The right shoulder of a toy robot is a boxy pod with two toy gun barrels above it, split down the arm's middle plane; this half faces the chest. From that plane and the shoulder axis: the chest's round end face, 39 mm across, has a 17.4 mm bore, split between the chest's front and back shells, and is 20.8 mm away at that bore. Behind it, 30.4 mm from the plane, a click wheel must be fixed on the axis. It has a 2.6 mm centre screw and two lugs, 4 mm wide and 2.4 deep, that start 3.3 mm from the axis, on a line that falls 30° toward the back when the arm hangs, and must carry 1.5 N m when the arm is forced against its stop. Below, the upper arm enters with a neck 20 mm wide and 9 mm deep in this half, at 23.5 mm under the axis; inside the pod a collar stands out 2.6 mm from that neck, from 21.3 to 19 mm under the axis. The arm swings through 180°, and children lift the 7.6 N robot by it. We make 100,000 robots a year.

The arm's turning joint belongs to this half alone, so that no seam crosses the part that turns; only the chest's bore has one. I mould it in ABS with 1.5 mm walls, like any shell that gets dropped.

A round neck of 26 mm ends 0.6 mm short of the chest. From it a hollow stub, about 17 mm across, runs through the bore to the click wheel. It tapers by 0.7° for the mould. An arm forced against its stop twists the stub with 1.5 N m, about 3 MPa. Two slots across its end take the wheel's lugs, so the screw in the middle only holds and carries no torque.

The opening underneath is 0.15 mm wider than the arm's neck on each side and traps it when the pod closes. Five screws go in from this side, which faces the chest; three of them sit up in the guns, whose long halves would otherwise gape. The barrels are half-round forms lying in the seam, and need no slides.

CAD program (build123d, mm):

```python
"""Shoulder box inner.

Built lying on the arm's middle plane, h = 0, about the shoulder axis: u (x) is toward the robot's back, v (y) is up and h (z) is toward the chest."""

import math
from build123d import *

def rect(u0, u1, v0, v1):
    return [(u0, v0), (u1, v0), (u1, v1), (u0, v1)]


def flip(points):
    return [(-p[0], *p[1:]) for p in reversed(points)]


def pair(points):
    return [points, flip(points)]


WALL = 1.5
DRAFT = 1
RIB_DRAFT = 0.6
PILOT_D, CLEAR_D, BOSS_D, WELL_D, TUBE_D = 2.05, 2.8, 5.2, 5.5, 8.1
SCREW_FLOOR, SPIGOT = 2, 1
ARM_X = 88
SHOULDER_BACK = 30
SHOULDER_RING_X = 67.5
STUB_D = 17
STUB_END = 57.6
POD_FLOOR = -23.5
BOX, BOX_H = [(-31, -22), (-28, POD_FLOOR), (28, POD_FLOOR), (30, 6), (25, 11.5), (-22, 11.5), (-31, 6.5)], 18.3
BOX_HATCH = [(29, -20.6, 5.2, 16.4), (31.6, -20.5, 5.1, 16.3), (33.8, -17.2, 1.8, 12.6)]  # how far forward, from v to v, h
BOX_PLATE, BOX_STUDS = (-15.6, 0.2), (-4.5, -11)
TWIN_GUN, UPPER_GUN_V, LOWER_GUN_V = [(-13, 4), (28.4, 4), (33, 30), (27, 39), (-13, 39)], 31, 17.5
UPPER_GUN = [(8.6, -6), (8.6, 14), (9.6, 15), (9.6, 24, 3), (7.5, 28.6), (7.4, 30.6), (6.2, 30.9), (6.1, 33.6), (4.8, 33.9), (4.6, 37.5, 1)]
LOWER_GUN = [(5.6, 0), (5.6, 28, 0.8), (4.3, 28.3), (4.1, 32, 1)]
GUN_RIBS, GUN_HEAD = range(-9, 24, 6), (-20, UPPER_GUN_V)
BOX_SCREWS = [(-10.5, -13.2, 3), (20, -14, 3), (25.4, 27.5, 0), (-3, 18.5, 0), (*GUN_HEAD, 0)]
POD_NECK_D, DOG_W, DOG_R, DOG_H, TENON = 26, 4, 3.3, 2.4, (10, 9, 2.6)
PLUG_WINDOW = rect(2.85, 6.45, -2.4, 2.4)  # for the plug of the left arm's lead; this arm has no lead


def slope(degrees):
    return math.tan(math.radians(degrees))


def polar(radius, degrees, about=(0, 0)):
    return about[0] + radius * math.cos(math.radians(degrees)), about[1] + radius * math.sin(math.radians(degrees))


def inset(points, by):
    """An outline with its edges moved inward, all alike or each by its own amount."""
    count = len(points)
    by = by if isinstance(by, list) else [by] * count
    hand = math.copysign(1, sum(a[0] * b[1] - b[0] * a[1] for a, b in zip(points, points[1:] + points[:1])))
    inward = [Vector(a[1] - b[1], b[0] - a[0]).normalized() * hand for a, b in zip(points, points[1:] + points[:1])]
    out = []
    for k, p in enumerate(points):
        m, n = inward[k - 1], inward[k]
        det = m.X * n.Y - m.Y * n.X
        move = n * by[k] if abs(det) < 1e-6 else Vector(by[k - 1] * n.Y - by[k] * m.Y, by[k] * m.X - by[k - 1] * n.X) / det
        out.append((p[0] + move.X, p[1] + move.Y))
    return out


def outline(points, r=0):
    """A closed wire through points, its corners rounded by r, one radius or a list."""
    points = [Vector(p) for p in points]
    corners = []
    for k, (p, radius) in enumerate(zip(points, r if isinstance(r, list) else [r] * len(points))):
        back, on = points[k - 1] - p, points[(k + 1) % len(points)] - p
        half = math.radians(back.get_angle(on)) / 2
        if not radius or half > 1.56:
            corners.append([p])
            continue
        run = min(radius / math.tan(half), 0.48 * back.length, 0.48 * on.length)
        back, on = back.normalized(), on.normalized()
        corners.append([p + back * run, p + (back + on).normalized() * run * math.tan(half) * (1 / math.sin(half) - 1), p + on * run])
    edges = []
    for corner, after in zip(corners, corners[1:] + corners[:1]):
        edges += [Edge.make_three_point_arc(*corner)] if len(corner) > 1 else []
        edges.append(Edge.make_line(corner[-1], after[0]))
    return Wire(edges)


def facet(a, b=None, c=None):
    """The plane through three points (u, v, h), or the level one at a height."""
    if b is None:
        return a if isinstance(a, Plane) else Plane.XY.offset(a)
    normal = (Vector(b) - Vector(a)).cross(Vector(c) - Vector(a))
    return Plane(a, z_dir=normal * math.copysign(1, normal.Z))


def height(plane, u, v):
    n, o = plane.z_dir, plane.origin
    return o.Z - (n.X * (u - o.X) + n.Y * (v - o.Y)) / n.Z


def lofted(wires, ruled=True):
    """A loft whose flat faces are true planes."""
    solid = Solid.make_loft(wires, ruled)
    flat = [f for f in solid.faces() if f.geom_type == GeomType.BSPLINE and f.is_planar]
    return Solid(Shell([Face(f.outer_wire()) if f in flat else f for f in solid.faces()])) if flat else solid


def prism(points, h0, h1, r=0, draft=0):
    """An outline at h0, drawn up to h1; it narrows by the draft."""
    lean = (h1 - h0) * slope(draft)
    if not draft:
        return Solid.extrude(Face(outline([(*p, h0) for p in points], r)), (0, 0, h1 - h0))
    return lofted([outline([(*p, h0) for p in points], r), outline([(*p, h1) for p in inset(points, lean)], r and max(r - lean, 0.2))])


def sliced(solid, tops, edge, base, sharp):
    for top in tops:
        solid = solid.split(top, Keep.BOTTOM)
    if edge:
        solid = solid.fillet(edge, [e for e in solid.edges() if (max if sharp else min)((e @ 0).Z, (e @ 1).Z) > base + 0.01])
    return solid


def block(points, *tops, edge=0, t=0):
    """A faceted form on the seam: an outline, drafted and sliced by planes, all edges rounded. t: how far inside its skin."""
    base, tops = -1 if t > 0 else 0, [facet(p).offset(-t) for p in tops]
    solid = prism(inset(points, t + base * slope(DRAFT)), base, max(min(height(p, *q) for q in points) for p in tops) + 25, 0, DRAFT)
    return sliced(solid, tops, edge and max(edge - t, 0.5), base, True)


def pad(points, top, r=0, edge=0, base=0, draft=DRAFT):
    """A detail with this outline at its level or slanted top, drafted down to its base."""
    plane = facet(top)
    high = max(height(plane, *p) for p in points)
    slanted = plane.z_dir.Z < 0.99999
    lean = (high - base) * slope(draft)
    solid = prism(inset(points, -lean), base, high + slanted, r and r + lean, draft)
    return sliced(solid, [plane] * slanted, edge, base, False)


def turned(profile, r=0, arc=360):
    """A profile of (radius, length) revolved about z."""
    return Solid.revolve(Face(outline([(p[0], 0, p[1]) for p in profile], r)), arc, Axis.Z)


def lathe_profile(profile, t):
    """A profile of (radius, length[, corner radius]) closed on its axis and moved t inside its skin."""
    points = [p[:2] for p in profile]
    points = [(0, points[0][1])] * bool(points[0][0]) + points + [(0, points[-1][1])] * bool(points[-1][0])
    radii = [0] * bool(profile[0][0]) + [max(p[2] - t, 0.3) if len(p) > 2 else 0 for p in profile] + [0] * bool(profile[-1][0])
    return [(max(p[0], 0) if 0 < k < len(points) - 1 else 0, p[1]) for k, p in enumerate(inset(points, [t] * (len(points) - 1) + [0]))], radii


def stud(at, *profile, t=0):
    """A round detail along the pull, from its foot up: (radius, h[, corner radius]); it is drafted on down to the seam."""
    foot = (profile[0][0] + (profile[0][1] + 3 * (t > 0)) * slope(DRAFT), -3 * (t > 0))
    return turned(*lathe_profile([foot, *profile], t)).rotate(Axis.Z, 37).moved(Pos(*at))


def barrel(at, angle, *profile, t=0):
    """Half of a round form whose axis lies in the seam, from at along angle: (radius, length[, corner radius]). Its ends are slightly coned, for draft."""
    way = math.copysign(slope(2), profile[-1][1] - profile[0][1])
    profile = [(0, profile[0][1] - way * profile[0][0]), *profile, (0, profile[-1][1] + way * profile[-1][0])]
    along = Vector(*polar(1, angle))
    side = Vector(0, 0, -1) if t > 0 else Vector(0, 0, 1).cross(along)
    return turned(*lathe_profile(profile, t), 360 if t > 0 else 180).moved(Location(Plane((*at, 0), side, along)))


def rod(at, d, h0, h1, draft=0):
    """A cylinder along the pull, d across at h0; it narrows toward h1 by the draft."""
    plane = Plane((*at, h0), (0.8, 0.6, 0), (0, 0, math.copysign(1, h1 - h0)))
    if not draft:
        return Solid.make_cylinder(d / 2, abs(h1 - h0), plane)
    return Solid.make_cone(d / 2, d / 2 - abs(h1 - h0) * slope(draft), abs(h1 - h0), plane)


def tower(levels, r, t=0, low=0, top=0):
    """A form on the seam with straight flanks, through levels (v, [(u, h), ...]) whose corners are rounded by r. low, top: None for an open end."""
    wires, base = [], -1 if t > 0 else 0
    for k, (v, points) in enumerate(levels):
        way = 1 if k == 0 else -1 if k == len(levels) - 1 else 0
        v += way * (-(t > 0) if (low if way > 0 else top) is None else t)
        points = inset([(points[0][0], base), *points[1:-1], (points[-1][0], base)], [t] * (len(points) - 1) + [0])
        wires.append(outline([(u, v + way * h * slope(RIB_DRAFT), h) for u, h in points], [0, *[max(r - t, 0.5)] * (len(points) - 2), 0]))
    return lofted(wires)


def fused(*solids):
    return solids[0].fuse(*solids[1:]) if len(solids) > 1 else solids[0]


def notch(points, high, r=0):
    """An opening in the seam."""
    return prism(points, -1, high, r, RIB_DRAFT)


def pilot(at, mouth, floor):
    return rod(at, PILOT_D + 0.08, mouth, floor, RIB_DRAFT)


def screw_boss(at, end=0, high=50):
    return rod(at, BOSS_D, end, high, -RIB_DRAFT).cut(pilot(at, end - 1, min(high + 1, end + 19)))


def screw_tube(at, reach=0, high=50):
    return rod(at, TUBE_D, -reach - SPIGOT, high, -RIB_DRAFT)


def screw_well(at, reach=0, high=50):
    """The counterbore, the clearance hole and the recess that centres the other half's boss."""
    floor, rim, clear, seat = SCREW_FLOOR - reach, WELL_D / 2, CLEAR_D / 2, BOSS_D / 2 + 0.1
    return turned([(0, -reach - 2), (seat, -reach - 2), (seat, -reach), (clear, -reach), (clear, floor), (rim, floor), (rim + (high - floor) * slope(RIB_DRAFT), high), (0, high)]).rotate(Axis.Z, 37).moved(Pos(*at))


def fastening(screws, heads):
    """Ribs and holes for screws (u, v, how far the joint lies inside the half without the heads)."""
    if heads:
        return [screw_tube(s[:2], s[2]) for s in screws], [screw_well(s[:2], s[2]) for s in screws]
    return [screw_boss(s[:2], s[2]) for s in screws], []


def join(*solids):
    add(list(solids), clean=False)


def cut(*solids):
    if solids:
        add(list(solids), clean=False, mode=Mode.SUBTRACT)


def hollow(room, *ribs):
    """Shells the piece, leaving its ribs and bosses; some of them reach over the seam."""
    cut(*(room.cut(*ribs) if ribs else room).solids())
    over = [r.split(Plane.XY, Keep.BOTTOM) for r in ribs if r.bounding_box().min.Z < -0.01]
    if over:
        join(*over)


def stub_h():
    return ARM_X - STUB_END


def pod_neck(t):
    neck = ARM_X - SHOULDER_RING_X - 0.3
    return [stud((0, 0), (POD_NECK_D / 2, neck, 0.8), t=t), rod((0, 0), STUB_D + 0.3 - 2 * t, 10, stub_h() - t, 0.7)]


def dog_slots():
    """The two slots across the stub's end for the click wheel's lugs, and a window that only the left arm's lead uses."""
    slots = [prism(o, stub_h() - DOG_H - 0.2, stub_h() + 1) for o in pair(rect(DOG_R - 0.1, STUB_D, -DOG_W / 2 - 0.05, DOG_W / 2 + 0.05))]
    return [s.rotate(Axis.Z, -SHOULDER_BACK) for s in (*slots, prism(PLUG_WINDOW, stub_h() - 3, stub_h() + 1, 0.5).rotate(Axis.Z, -90))]


def pod_notches():
    wide, high, _ = TENON
    return [notch(rect(-wide - 0.15, wide + 0.15, POD_FLOOR - 3, POD_FLOOR + 4), high + 0.1)]


def pod_inside(outer, screws):
    tubes, wells = fastening(screws, not outer)
    if not outer:
        tubes.append(rod((0, 0), BOSS_D, stub_h() - 8, stub_h(), -RIB_DRAFT))
        wells += [pilot((0, 0), stub_h() + 1, stub_h() - 9), *dog_slots()]
    return tubes, wells + pod_notches()


def box_form(outer, t=0):
    parts = [block(BOX, BOX_H, edge=3, t=t), block(TWIN_GUN, 8.2, facet((0, 39, 4), (9, 39, 4), (0, 33, 8.2)), edge=2, t=t)]
    parts += [barrel((0, UPPER_GUN_V), 180, *(UPPER_GUN if not t else [(8.6, -6), (8.6, 22), (4.4, 36.5)]), t=t), barrel((0, LOWER_GUN_V), 180, *(LOWER_GUN if not t else [(5.6, 0), (5.6, 22), (3.9, 31.5)]), t=t)]
    parts += [tower([(far, [(low, 0), (low + 0.2, h), (high - 0.2, h), (high, 0)]) for far, low, high, h in BOX_HATCH], 3.5, t, low=None).rotate(Axis.Z, 90)]
    parts += [block([(-16, -16), (16, -16), (16, 5), (-16, 5)], 22, *[facet((s * 16, 0, 18), (s * 16, 9, 18), (s * 11, 0, 22)) for s in (1, -1)], edge=1.2, t=t)] if outer else pod_neck(t)
    return fused(*parts)


outer = False

ribs, holes = pod_inside(outer, BOX_SCREWS)
front = -BOX_HATCH[-1][0]
with BuildPart() as box:
    join(box_form(outer))
    join(pad(rect(-26, 0, 9, 13.2), 12.5, edge=0.8))
    join(pad(rect(front - 1, front + 2, *BOX_PLATE), 6, edge=0.6), pad(rect(front - 0.7, front + 2, BOX_PLATE[0] + 4, BOX_PLATE[1] - 4), 11.2, edge=0.5), pad(rect(front - 0.2, front + 2, BOX_PLATE[0] + 1.2, BOX_PLATE[1] - 1.2), 9.4, edge=0.4))
    join(*[barrel((front, v), 180, (2.9, -1), (2.9, 1.8), (1.9, 2), (1.7, 2.8, 0.5)) for v in BOX_STUDS])
    join(*[block(rect(u - 2.2, u + 2.2, 29.5, 39.8), 9, facet((0, 39.8, 4.4), (9, 39.8, 4.4), (0, 33.3, 9)), edge=0.7) for u in GUN_RIBS])
    join(*[pad(rect(2, 21, v, v + 1.4), 9, base=5) for v in (16, 20, 24)], stud(GUN_HEAD, (4.1, 10.6, 0.8)), stud((-3, 26), (1.6, 9.1, 0.5)))
    hollow(box_form(outer, WALL), *ribs)
    cut(*holes)

result = box.part
```
